- Joins guide blocks, belt ends and load table of a linear axis. Datum: block tops, mid-carriage; x is travel.
- Four blocks, 34 × 56.8, at (±54, ±37.5), to be held parallel; M4 threads on a 26 square; top grease ports at (±31, ±37.5).
- Belt clamps, 55 × 30, on a face at z 8, x ±17.5 and ±67.5; four M4 each at (±7.5, ±23) from their centres.
- Table at z 24.5: M6 at (±23, ±36.5), 4 mm dowels at (0, ±36.5), grease feeds at (±31, 37.5), each sealed by a 2.5 × 1.5 O-ring sunk in this part. Two 4 mm roller shafts cross at x ±40, reaching 1 below it.
- Room: 112 wide up to z 13, 103 from there to z 19.5, and 92 above.
- End buffers, 20 in diameter, at y ±40.5, z 10, must meet this part first: 45 J over 10 mm.
- 25 kg at 5 m/s²; 1165 N at a belt end.
- 300 a year.

Blocks, belt and table all take their position from this part, so I mill it from one piece of 6061: an 8 mm plate, 166 × 109, with two ribs above and two keels below.

The ribs are 15 wide and 88 across, which passes the 92 opening with 2 each side. They carry the table, and their ends meet the buffers. The blocks end 82.4 from the middle and the slide at 83, so the blocks are never struck.

The keels are 41 wide and 10 deep. Their sides are shoulders that the blocks are pushed against while being screwed, which sets them parallel. Half of the inner block screws lie under the belt clamps, so the heads of all the inner ones are sunk 4.5.

Two 5 mm galleries are drilled straight across and plugged at the sides. A riser in one rib feeds each, and ports lead down to the blocks.

CAD program (CadQuery, mm):

```python
"""Slide. z = 0 lies on the guide blocks. The ribs rise through the body's mouth, and their ends meet the buffers."""

import cadquery as cq

PITCH = {3: 0.5, 4: 0.7, 5: 0.8, 6: 1.0, 8: 1.25}
CORE = {3: 2.5, 4: 3.3, 5: 4.2, 6: 5.0, 8: 6.8}
CLEAR = {3: 3.4, 4: 4.5, 5: 5.5, 6: 6.6}
COUNTERBORE = {4: (7.5, 4.5), 5: (10, 5.5), 6: (11, 6.5)}  # diameter, depth
LEAD_IN = 0.5
BODY_H = 61.5
SEAT_Z = 14
RAIL_Y = 37.5
GUIDE_X = 54
GUIDE_W = 34
GUIDE_H = 24
GUIDE_HOLES = 26
GUIDES = [(sx * GUIDE_X, sy * RAIL_Y) for sx in (-1, 1) for sy in (-1, 1)]
GUIDE_PATTERN = [(a * GUIDE_HOLES / 2, b * GUIDE_HOLES / 2) for a in (-1, 1) for b in (-1, 1)]
GUIDE_SCREWS = [(x + a, y + b) for x, y in GUIDES for a, b in GUIDE_PATTERN]
OUTER_GUIDE_SCREWS = [(x, y) for x, y in GUIDE_SCREWS if abs(y) > RAIL_Y]
INNER_GUIDE_SCREWS = [(x, y) for x, y in GUIDE_SCREWS if abs(y) < RAIL_Y]  # all sunk, as half of them lie under the belt's clamps
GUIDE_PORT = 23
GREASE_D = 2.5
GREASE_SEAT = (6, 1.15)
GREASE_XS = [s * (GUIDE_X - GUIDE_PORT) for s in (-1, 1)]
GREASE_PORTS = [(x, s * RAIL_Y) for x in GREASE_XS for s in (-1, 1)]
GALLERY_D = 5
GALLERY_Z = 4
BELT_PITCH = 5
STRIP_RISE = 8.5
TABLE_Z = BODY_H + 1
SLIDE_Z = SEAT_Z + GUIDE_H
SLIDE_L, SLIDE_W, SLIDE_T, RIB_Y, KEEL_H, KEEL_X = 166, 109, 8, (29, 44), 10, 30
SLIDE_H = TABLE_Z - SLIDE_Z
KEEL_Y = RAIL_Y - GUIDE_W / 2  # its sides are the shoulders that set all four blocks parallel
TABLE_SCREWS = [(x, s * sum(RIB_Y) / 2) for x in (-23, 23) for s in (-1, 1)]  # M6
TABLE_DOWELS = [(0, s * sum(RIB_Y) / 2) for s in (-1, 1)]
RIB_THREAD = 12
RIB_DOWEL_DEPTH = 8.5
GRIP_XS = [s * n * BELT_PITCH for s in (-1, 1) for n in (3.5, 13.5)]  # two clamps, 12 teeth, on each end of the belt; a lift roller lies between them
GRIP_SCREWS = [(x, y) for x in (-7.5, 7.5) for y in (-23, 23)]  # M4
PIN_D = 4
PIN_SEAT_W = 4.1
LIFT_X = 40
LIFT_D = 13
LIFT_Z = BODY_H + STRIP_RISE - LIFT_D / 2

KEELS = [(s * (KEEL_X + SLIDE_L / 2) / 2, 0) for s in (-1, 1)]
RIBS = [(0, s * sum(RIB_Y) / 2) for s in (-1, 1)]
SLIDE_PIN_DEPTH = TABLE_Z - LIFT_Z + PIN_D / 2

plate_top = cq.Workplane("XY", origin=(0, 0, SLIDE_T))
rib_top = cq.Workplane("XY", origin=(0, 0, SLIDE_H))

slide = (
    cq.Workplane("XY")
    .box(SLIDE_L, SLIDE_W, SLIDE_T, centered=(True, True, False))
    .pushPoints(KEELS)
    .rect(SLIDE_L / 2 - KEEL_X, 2 * KEEL_Y)
    .extrude(-KEEL_H)
    .copyWorkplane(plate_top)
    .pushPoints(RIBS)
    .rect(SLIDE_L, RIB_Y[1] - RIB_Y[0])
    .extrude(SLIDE_H - SLIDE_T)
)

slide = (
    slide.copyWorkplane(rib_top)
    .pushPoints([(s * LIFT_X, 0) for s in (-1, 1)])
    .rect(PIN_SEAT_W, SLIDE_W)
    .cutBlind(-SLIDE_PIN_DEPTH)
)

slide = (
    slide.copyWorkplane(plate_top)
    .pushPoints(OUTER_GUIDE_SCREWS)
    .hole(CLEAR[4], SLIDE_T)
    .pushPoints(INNER_GUIDE_SCREWS)
    .cboreHole(CLEAR[4], *COUNTERBORE[4], SLIDE_T)
    .pushPoints([(at + x, y) for at in GRIP_XS for x, y in GRIP_SCREWS])
    .hole(4, SLIDE_T)
)

# A blind thread's core hole runs two pitches further; a blind H7 hole has a lead-in, and its pilot hole runs further
slide = (
    slide.copyWorkplane(rib_top)
    .pushPoints(TABLE_SCREWS)
    .hole(6, RIB_THREAD)
    .pushPoints(TABLE_SCREWS)
    .hole(CORE[6], RIB_THREAD + 2 * PITCH[6])
    .pushPoints(TABLE_DOWELS)
    .cskHole(4, 4 + 2 * LEAD_IN, 90, RIB_DOWEL_DEPTH)
    .pushPoints(TABLE_DOWELS)
    .hole(4 - 0.2, RIB_DOWEL_DEPTH + 1)
)

# Grease: two cross galleries, plugged at both sides, a port from them to each block, and a riser to each in the rib at +y
slide = (
    slide.copyWorkplane(cq.Workplane("XZ", origin=(0, -SLIDE_W / 2, 0)))
    .pushPoints([(x, GALLERY_Z) for x in GREASE_XS])
    .hole(GALLERY_D, SLIDE_W)
    .copyWorkplane(cq.Workplane("XY", origin=(0, 0, GALLERY_Z)))
    .pushPoints(GREASE_PORTS)
    .hole(GREASE_D, GALLERY_Z)
    .copyWorkplane(rib_top)
    .pushPoints([(x, RAIL_Y) for x in GREASE_XS])
    .cboreHole(GREASE_D, *GREASE_SEAT, SLIDE_H - GALLERY_Z)
)

result = slide
```
